In a sun visor's blade, a U-shaped spring grips the pivot rod, and this part has to carry the spring round the rod and pass its torque into the blade. Datum is the rod's axis at the spring's middle. The rod is 10 mm in diameter up to +38.15 mm and 8 mm beyond; a collar on it ends at -41.65 mm. The spring is 76 mm wide. Its bend, 10 mm outside, is centred 15 mm from the axis towards the blade's lower edge, and it goes in from the other side. The blade's inner faces lie 7 mm either side of the axis, and two 7 mm pegs stand on the rear one at ±32.5 mm, 32 mm down. From 22.3 mm down, a mirror frame leaves room only to the rear of a plane 1.3 mm behind the axis. Torque is 1.2 N m in running and 2.6 N m at its peak, in a car that reaches 85 °C. Volume: 150,000 a year.

Torque must leave the rod without prising the thin blade open beside it. A long lever does that: a wing reaches 96 mm from the axis, where 2.6 N m is only 2.6 / 0.096 = 27 N. It passes behind the mirror frame as a 1.7 mm plate with six ribs, and a cross rib at its end bears on the frame. Two 7.3 mm holes drop over the pegs.

The material is glass-filled PBT, which stays stiff in the heat. Two closed eyes, of 10.2 and 8.2 mm, run on the rod's two diameters. The smaller one suits the rod's thin end, so the part pushes on from there. Overall it is 83 mm long, just clear of the collar.

Between the eyes, a pocket of 5.15 mm radius takes the spring's bend. It opens and widens away from the wing, where both the spring and a mould slide pass. Each eye is cored by a slide of its own.

The part in FreeCAD (millimetres):

```python
"""Detent housing."""

import math
import FreeCAD as App
import Part
from FreeCAD import Vector

DRAFT = 0.75
SLOPE = math.tan(math.radians(DRAFT))
PLAY = 0.15  # a side, between moulded pieces
HALF = 10  # half the blade's thickness
CLOTH, WALL = 1, 2
CEILING = HALF - CLOTH - WALL
RIB_FOOT = 1.3
ROD_D = 10
FLATS = 8
LEAF_T = 1
LEAF_W = 76
LEAF_ARM = 15
HOUSING_L, HOUSING_BACK, EYE_PLAY = 83, 2, 0.1  # two eyes for the rod, and between them a pocket for the spring's bend
POCKET_R, POCKET_LIP = FLATS / 2 + LEAF_T + PLAY, 1
HOUSING_H, HOUSING_Y = CEILING - PLAY, -LEAF_ARM - POCKET_R - HOUSING_BACK
WING_L, WING_T, WING_RIBS, WING_RIB_Z = 96, 1.7, 6, -1.9  # it takes the torque to the mirror's lower edge, so that the top seam isn't prised
WING_PEGS = [(-32.5, -32), (32.5, -32)]
PEG_D = 7


def post(length, width, root, tip, x=0, y=0):
    """A rib or block that narrows by the draft from z = root to z = tip."""
    l, w, inset = length / 2, width / 2, (tip - root) * SLOPE
    # a wedge narrows along y, so it is stood up onto z
    wedge = Part.makeWedge(-l, root, -w, -w + inset, -l + inset, l, tip, w, w - inset, l - inset)
    return wedge.rotated(Vector(0, 0, 0), Vector(1, 0, 0), 90).translated(Vector(x, y, 0))


def bar(d, u0, u1):
    """A round bar on the x axis."""
    return Part.makeCylinder(d / 2, u1 - u0, Vector(u0, 0, 0), Vector(1, 0, 0))


def spring_room():
    """The pocket for the leaf spring's bend, and the gap between the housing's eyes. It widens towards +y, where its slide leaves."""
    y, x = -LEAF_ARM - POCKET_R, LEAF_W / 2 + PLAY
    lip = POCKET_LIP - LEAF_ARM
    plan = Part.Face(Part.makePolygon([
        Vector(-x, y - 1, -2 * HALF),
        Vector(x, y - 1, -2 * HALF),
        Vector(x + LEAF_W * SLOPE, y + LEAF_W, -2 * HALF),
        Vector(-x - LEAF_W * SLOPE, y + LEAF_W, -2 * HALF),
        Vector(-x, y - 1, -2 * HALF),
    ])).extrude(Vector(0, 0, 4 * HALF))
    top = Vector(-HOUSING_L, -LEAF_ARM, POCKET_R)
    bottom = Vector(-HOUSING_L, -LEAF_ARM, -POCKET_R)
    bend = Part.Arc(top, Vector(-HOUSING_L, y, 0), bottom).toShape()
    gap = Part.makePolygon([
        bottom,
        Vector(-HOUSING_L, lip, -POCKET_R),
        Vector(-HOUSING_L, lip, -2 * HALF),
        Vector(-HOUSING_L, lip + LEAF_W, -2 * HALF),
        Vector(-HOUSING_L, lip + LEAF_W, 2 * HALF),
        Vector(-HOUSING_L, lip, 2 * HALF),
        Vector(-HOUSING_L, lip, POCKET_R),
        top,
    ])
    profile = Part.Face(Part.Wire([bend] + gap.Edges))
    return profile.extrude(Vector(2 * HOUSING_L, 0, 0)).common(plan)


def eyes():
    return bar(ROD_D + 2 * EYE_PLAY, -HOUSING_L / 2, 0).fuse(bar(FLATS + 2 * EYE_PLAY, 0, HOUSING_L / 2))


floor, span = WING_T - HOUSING_H, WING_L + HOUSING_Y
back = HOUSING_Y + 2 * HOUSING_H * SLOPE
outline = [
    (0, HOUSING_H),
    (back, HOUSING_H),
    (HOUSING_Y, floor),
    (-WING_L, floor),
    (-WING_L, -HOUSING_H),
    (0, -HOUSING_H),
    (0, HOUSING_H),
]
housing = Part.Face(Part.makePolygon([Vector(-HOUSING_L / 2, y, z) for y, z in outline])).extrude(Vector(HOUSING_L, 0, 0))
top_back = [e for e in housing.Edges if e.CenterOfMass.distanceToPoint(Vector(0, back, HOUSING_H)) < 1e-4]
housing = housing.makeFillet(POCKET_R, top_back)

pieces = [bar(2 * CEILING, -HOUSING_L / 2, HOUSING_L / 2)]
pitch = (HOUSING_L - WING_T) / (WING_RIBS - 1)
for i in range(WING_RIBS):
    x = (i - (WING_RIBS - 1) / 2) * pitch
    pieces.append(post(WING_T, span + 1, floor, WING_RIB_Z, x=x, y=-WING_L + (span + 1) / 2))
pieces.append(post(HOUSING_L, WING_T, floor, -RIB_FOOT, y=WING_T / 2 - WING_L))  # bears on the track frame
housing = housing.multiFuse(pieces)

for x, y in WING_PEGS:
    housing = housing.cut(Part.makeCylinder(PEG_D / 2 + PLAY, 2 * CEILING, Vector(x, y, -CEILING)))
result = housing.cut(spring_room()).cut(eyes()).removeSplitter()
Part.show(result)
```
